- Holds the battery of a small flying toy on its circuit board and cushions it.
- Datum: board centre, on its top face.
- Battery: soft pouch, 3.4 g, 15 × 23 mm, centred 1.5 behind the datum. Its long lower edges are rounded with a radius of 1.65, the front one with 1.3 and the rear one with 1, so only the middle of its underside is flat.
- Board: bare along the middle. From 5 mm off the centreline, parts up to 0.55 high stand on both sides and must not press on the pouch.
- Height: no more than 1.2, or the pouch loses its room to swell.
- Shock in a 1 m fall: taken as 500 g, so 17 N.
- 100,000 a year, fitted by hand.

Double-sided foam tape does both jobs, holding and cushioning, without screws or a strap. It is cut from the roll on a steel-rule die.

At 9.4 mm wide the pad stays on the bare strip. With a length of 19.6 mm it covers about 183 mm², three quarters of the pouch's flat face. The 17 N shock then loads the adhesive with 0.09 MPa.

A thickness of 1 mm lifts the pouch 0.45 mm clear of the tallest parts beside it. The corners have a 1 mm radius, so they are less likely to peel.

CAD program (CadQuery, mm):

```python
"""Cell pad. The origin is the middle of its underside, which lies on the board 1.6 behind the datum."""

import cadquery as cq

PAD_W = 9.4
PAD_L = 19.6
PAD_T = 1
PAD_R = 1

result = (
    cq.Workplane("XY")
    .box(PAD_W, PAD_L, PAD_T, centered=(True, True, False))
    .edges("|Z")
    .fillet(PAD_R)
)
```
